A small latch keeps a plug-on wing or tail panel from sliding off a drone, and is worked by a thumb. Taking the axis of the panel's pin as datum: the pin is 6 mm thick, with a groove 4 mm in diameter and 1.5 wide, and a nose tapered to 3 mm. The latch moves fore and aft by 1.5 mm in a guide slot 1.5 mm wide, which reaches from 18.3 behind to 6.6 ahead and 5.2 below; it is open at the top, where the skin lies 8.3 above. A spring of 4 mm diameter lies in the same plane, from 13 to 5 mm behind the pin, and pushes forward. Someone may tug at a panel with 50 N. It works outdoors, in rain and grit. Each aircraft has two of this hand, so 200 a year.

The groove is 1.5 mm wide, so the latch is a 1 mm sheet of stainless steel, cut on a laser and bent once. It does not rust in an open slot.

A 7.1 mm hole lies 1.5 mm ahead of the pin's axis. At rest its rear edge stands 2.05 mm from the axis, in the groove, and holds 0.95 mm of the pin's shoulder. Pushed back by 1.5 mm, the hole is concentric with the pin and clears it by 0.55 mm all round. The pin's nose is thinner than the gap, so it pushes the slide aside by itself as the panel goes on. The shoulder bears on about 4.8 mm², so 50 N gives some 10 MPa.

The spring lies in a window 4.4 mm high, and a round nub at its front end keeps it centred. The top is folded into a pad 8 mm deep, 2 mm above the skin, where a thumb finds it. The fold has an inner radius of 1 mm and stays well clear of the hole.

The part in build123d (millimetres):

```python
"""Right lock slide."""

import functools
from build123d import *

LOCK_DEPTH = 8.3
LOCK_TRAVEL = 1.5
LOCK_PIN = (6, 11)
LOCK_SLIDE = (-16.5, 6.5, -5, 1)
LOCK_PAD = 8
LOCK_SPRING = dict(wire=0.4, outer=4, active_coils=5, free_length=11, fitted_length=8)
LOCK_WINDOW = (-13, -5)
SLIDE_TOP = LOCK_DEPTH + 2  # top of the thumb pad, above the pin's axis


def slide_holes():
    with BuildSketch() as holes:
        with Locations((LOCK_TRAVEL, 0)):
            Circle(LOCK_PIN[0] / 2 + 0.55)
        with Locations((LOCK_WINDOW[1], 0)):
            Rectangle(LOCK_SPRING["fitted_length"] + LOCK_TRAVEL + 0.4, LOCK_SPRING["outer"] + 0.4, align=(Align.MAX, Align.CENTER))
            Circle(1.2, mode=Mode.SUBTRACT)  # seats the spring
    return holes.sketch


@functools.cache
def make_right_lock_slide():
    """Bent from sheet: x forward, y up, the thumb pad toward +z."""
    rear, front, foot, thick = LOCK_SLIDE
    with BuildPart() as slide:
        with BuildSketch(Plane.YZ.offset(rear)) as profile:
            Polygon((foot, -thick / 2), (SLIDE_TOP, -thick / 2), (SLIDE_TOP, LOCK_PAD - thick / 2), (SLIDE_TOP - thick, LOCK_PAD - thick / 2),
                    (SLIDE_TOP - thick, thick / 2), (foot, thick / 2), align=None)
            for corner, radius in (((SLIDE_TOP, -thick / 2), 2 * thick), ((SLIDE_TOP - thick, thick / 2), thick)):
                fillet(profile.vertices().sort_by_distance(corner)[0], radius)
        extrude(amount=front - rear)
        extrude(slide_holes(), thick, both=True, mode=Mode.SUBTRACT)
    return slide.part


result = make_right_lock_slide()
```
